This flange bolts a turbomolecular pump up to a process chamber. Heights are from the top end of the pump's casing tube.

- Casing tube: stainless 304, 348 mm outside, 335 mm bore, with a 3 mm bevel at the bore.
- Chamber: JIS B 2290 VG350, 450 mm outside, twelve M12 bolts on 420 mm, sealing face at 18 mm. The O-ring is 376 mm bore, 6 mm cord.
- Spacer rings inside the tube, 324 mm bore and 334.7 mm outside, end at 0 mm and must be held down.
- Rotor tips, 320 mm across, reach 0 mm and may move 1.3 mm outward.
- Inlet net: frame 349 mm across and 1 mm thick, six M3 screws on 340 mm, heads and washers 3.45 mm high. All of it stays below the sealing face.
- High vacuum, corrosive gas, baking at 120 °C.
- A burst rotor can send 31 kN m to the chamber bolts.
- 300 a year.

Three things meet in this ring: the chamber's seal, the net and the clamp on the spacer stack. It is stainless 304, like the tube it is welded to.

The bore is 324 mm, against 335 mm in the tube. That leaves a ledge 5.5 mm wide and 13 mm thick, which presses on the top spacer and stays 2 mm from the rotor tips. A recess of 348.1 mm, 3 mm deep, centres the tube for welding.

The seal groove runs from 380 to 396 mm and is 4.5 mm deep. It squeezes the 6 mm cord by 25%, and its inner wall stretches the ring by 1%, which holds it in place. The net's seat is 5 mm deep, because frame, washer and screw head add up to 4.45 mm.

The tube's side is turned first, with 0.5 mm left on the ledge. Face, groove and holes follow after welding, and the ledge is faced to size through the tube, so distortion is cut away. In a burst each bolt takes 31,000 / (12 × 0.21) = 12 kN, about 50 MPa of bearing pressure in its hole.

The model, in build123d:

```python
"""Inlet flange. z = 0 is its underside, 3 mm below the top end of the casing tube; z points up to the chamber."""

from collections import namedtuple
from math import cos, dist, radians, sin
from build123d import *

Metric = namedtuple("Metric", "pitch core clear head key")
METRIC = {3: Metric(0.5, 2.5, 3.4, 5.5, 2.5), 4: Metric(0.7, 3.3, 4.5, 7, 3), 5: Metric(0.8, 4.2, 5.5, 8.5, 4),
          6: Metric(1, 5, 6.6, 10, 5), 8: Metric(1.25, 6.8, 9, 13, 6), 10: Metric(1.5, 8.5, 11, 16, 8),
          12: Metric(1.75, 10.2, 13, 18, 10)}
Screws = namedtuple("Screws", "m circle count start depth")
INLET_BOLTS = Screws(12, 420, 12, -15, 0)  # JIS B 2290 VG350
NET_SCREWS = Screws(3, 340, 6, 0, 6)
SINK_D, SINK_H = 9.5, 5.5  # counterbore for an M5 head
EDGE, SLIP = 0.5, 0.05  # chamfer; a spigot's play a side
INLET_D = 450
INLET_T = 21
CASING_D = 348
INLET_BORE = 324
REBATE_H = 3
INLET_GROOVE = (380, 396, 4.5)
NET_SEAT_D = 350
NET_SEAT_H = 5
DOWN = (Align.CENTER, Align.CENTER, Align.MAX)
FLIP, CUT = Rot(180, 0, 0), Mode.SUBTRACT


def polar(r, angle, *z):
    return (r * cos(radians(angle)), r * sin(radians(angle)), *z)


def spots(screws):
    return [polar(screws.circle / 2, screws.start + k * 360 / screws.count) for k in range(screws.count)]


def places(screws, z, turn=Rot()):
    return [Pos(x, y, z) * turn for x, y in spots(screws)]


def outline(*corners):
    """Half a turned section, from corners (r, z) or (r, z, chamfer)."""
    points = []
    for before, (r, z, *size), after in zip(corners[-1:] + corners, corners, corners[1:] + corners):
        shares = [(to, size[0] / dist(to[:2], (r, z))) for to in (before, after) if size]
        points += [(r + (to[0] - r) * s, z + (to[1] - z) * s) for to, s in shares] or [(r, z)]
    return points


def ring(bore, d, height, *edge):
    return outline((bore / 2, 0, *edge), (d / 2, 0, *edge), (d / 2, height, *edge), (bore / 2, height, *edge))


def section(points):
    with BuildSketch(Plane.XZ) as half:
        Polygon(*points, align=None)
    return half.sketch


def turned(points):
    with BuildPart() as piece:
        revolve(section(points))
    return piece.part


def drilled(d, depth):
    """What a 118 degree drill takes away."""
    return turned([(0, 0), (0, -depth - 0.3 * d), (d / 2, -depth), (d / 2, 0)])


def tap_holes(where, m, depth, thread=None):
    thread = thread or METRIC[m]
    with Locations(*where):
        add(drilled(thread.core, depth + 3 * thread.pitch), mode=CUT)
        Cylinder(m / 2, depth, align=DOWN, mode=CUT)


def clear_holes(screws, z=0, turn=Rot(), sunk=False):
    with Locations(*places(screws, z, turn)):
        Hole(METRIC[screws.m].clear / 2)
        if sunk:
            Cylinder(SINK_D / 2, SINK_H, align=DOWN, mode=CUT)


REBATE_R = CASING_D / 2 + SLIP
INLET_FLANGE = outline((INLET_BORE / 2, REBATE_H), (REBATE_R, REBATE_H), (REBATE_R, 0), (INLET_D / 2, 0, EDGE),
                       (INLET_D / 2, INLET_T, EDGE), (NET_SEAT_D / 2, INLET_T, EDGE), (NET_SEAT_D / 2, INLET_T - NET_SEAT_H),
                       (INLET_BORE / 2, INLET_T - NET_SEAT_H))

with BuildPart() as flange:
    revolve(section(INLET_FLANGE))
    with Locations(Pos(0, 0, INLET_T) * FLIP):
        add(turned(ring(*INLET_GROOVE)), mode=CUT)
    clear_holes(INLET_BOLTS)
    tap_holes(places(NET_SCREWS, INLET_T - NET_SEAT_H), NET_SCREWS.m, NET_SCREWS.depth)

result = flange.part
```
